- Drives the rear axle of a sun-powered toy at up to 300 rpm, with 4.6 mN m peak torque. Ratio 6:1.
- Datum: the robot's centre plane; x along the axle, toward the left.
- The axle is a smooth 2 mm rod, 20 mm above ground, with ±0.4 mm side play.
- Pinion: 10 teeth, module 0.5, 20°, profile shift +0.3, tip radius 3.15 mm and root radius 1.85 mm, from x = 7.8 to 12.8. Centres are 17.63 mm apart, ±0.25 mm.
- The left axle support's inner face is at x = 17.75. During assembly the gear rests on it as the rod is pushed through; with the axle centred it must stand 0.4 mm clear.
- A floor slot leaves x = 8.7 to 12.2 for the teeth.
- Pressing force below 50 N, by hand. Keep 3 mm off the ground.
- 20,000 a year, running dry.

At 15 mm pitch radius, 4.6 mN m is only 0.3 N on the teeth, so a face 1.5 mm wide is enough. Acetal runs dry against the pinion, and injection moulding forms teeth and bore together.

Sixty teeth with −0.3 shift suit the pinion. They are deeper than standard and thinned by 0.13 mm, so they stay engaged and free over the allowed centre distances. The tip radius of 15.5 mm leaves 4.5 mm to the ground.

A hub 5 mm in diameter makes the gear 7.65 mm long overall. With its end on the support during pressing, the teeth come to x = 9.7 to 11.2 once the axle is centred, in the middle of their slot. No gauge is needed.

The web is hollowed to 1 mm. Central gating helps the rim come out round. Five crush ribs in the 2.05 mm bore hold about 30 N mm, over six times the peak torque.

The part in CadQuery (millimetres):

```python
"""Spur gear. z = 0 is the teeth's inner face, at x = 9.7 on the robot, and z runs along the axle toward the left."""

from math import acos, cos, hypot, pi, radians, sin, tan
import cadquery as cq

T = 2.5  # nominal thickness of the plywood axle supports: keep it, as the moulded hub's length follows from it
SUPPORT_X = 19  # middle of each axle support
SIDE_PLAY = 0.8
BORE, LEAD_IN = 2.05, 0.3
CRUSH_RIBS, CRUSH_BORE, CRUSH_W = 5, 1.9, 0.2
CRUSH_L = 2.5
BOSS_D = 5
DRAFT, ROOT_R = 1, 0.5  # of moulded walls and bosses
MODULE, PRESSURE_ANGLE, SHIFT = 0.5, 20, 0.3
GEAR_ADDENDUM = 1.3
GEAR_DEDENDUM = 1.5
GEAR_THINNING = 0.13
TOOTH_ROOT_R = 0.15
GEAR_TEETH, GEAR_W, GEAR_X = 60, 1.5, 11.2  # GEAR_X: its outer face
GEAR_WEB, GEAR_WEB_R = 1, (3, 12.5)  # hollowed from the inner face
GEAR_HUB_L = SUPPORT_X - (T + SIDE_PLAY) / 2 - GEAR_X + GEAR_W  # it stops on the left support as the axle goes in


def turned(*profile):
    """Revolves a profile of (radius, z) points."""
    return cq.Workplane("XZ").polyline(profile).close().revolve(360, (0, 0, 0), (0, 1, 0))


def shaft_bore(body, mouth, end, ribs=CRUSH_L):
    """Bore for a 2 mm shaft, with a lead-in at its mouth and the crush ribs at its far end."""
    r = BORE / 2
    bore = turned((0, mouth), (r + LEAD_IN, mouth), (r, mouth + LEAD_IN), (r, end), (0, end))
    base = cq.Workplane("XY", origin=(0, 0, end - ribs))
    crush = (
        base.polarArray(r, 0, 360, CRUSH_RIBS)
        .rect(2 * (BORE - CRUSH_BORE), CRUSH_W)
        .extrude(ribs)
    )
    return body.cut(bore).union(crush).cut(base.circle(CRUSH_BORE / 2).extrude(ribs))


def slant(length):
    return length * tan(radians(DRAFT))


def spur(teeth, shift, addendum, dedendum, thinning, width):
    """Involute wheel with a tooth on +x."""
    pitch, angle = MODULE * teeth / 2, radians(PRESSURE_ANGLE)
    base, root, tip = pitch * cos(angle), pitch + MODULE * (shift - dedendum), pitch + MODULE * (shift + addendum)
    thick = MODULE * (pi / 2 + 2 * shift * tan(angle)) - thinning

    def polar(r, a):
        return r * cos(a), r * sin(a)

    def flank(r, side, turn):
        roll = acos(min(base / r, 1))
        half = thick / (2 * pitch) + tan(angle) - angle - tan(roll) + roll
        return polar(r, turn + side * half)

    middle = (root + tip) / 2
    step = 2 * pi / teeth
    wheel = cq.Workplane("XY").moveTo(*flank(root, -1, 0))
    for i in range(teeth):
        turn = i * step
        wheel = (
            wheel.threePointArc(flank(middle, -1, turn), flank(tip, -1, turn))
            .threePointArc(polar(tip, turn), flank(tip, 1, turn))
            .threePointArc(flank(middle, 1, turn), flank(root, 1, turn))
            .threePointArc(polar(root, turn + step / 2), flank(root, -1, turn + step))
        )
    return (
        wheel.close()
        .extrude(width)
        .edges("|Z")
        .filter(lambda e: hypot(e.Center().x, e.Center().y) < root + 0.001)
        .fillet(TOOTH_ROOT_R)
    )


gear = spur(GEAR_TEETH, -SHIFT, GEAR_ADDENDUM, GEAR_DEDENDUM, GEAR_THINNING, GEAR_W)
gear = gear.union(
    turned((0, GEAR_W), (BOSS_D / 2, GEAR_W), (BOSS_D / 2 - slant(GEAR_HUB_L), GEAR_HUB_L), (0, GEAR_HUB_L))
)
gear = gear.edges(cq.selectors.NearestToPointSelector((0, 0, GEAR_W))).fillet(ROOT_R)
hub, rim = GEAR_WEB_R
gear = gear.cut(
    turned((hub, 0), (rim, 0), (rim - ROOT_R, GEAR_W - GEAR_WEB), (hub + ROOT_R, GEAR_W - GEAR_WEB))
)

result = shaft_bore(gear, 0, GEAR_HUB_L)
```
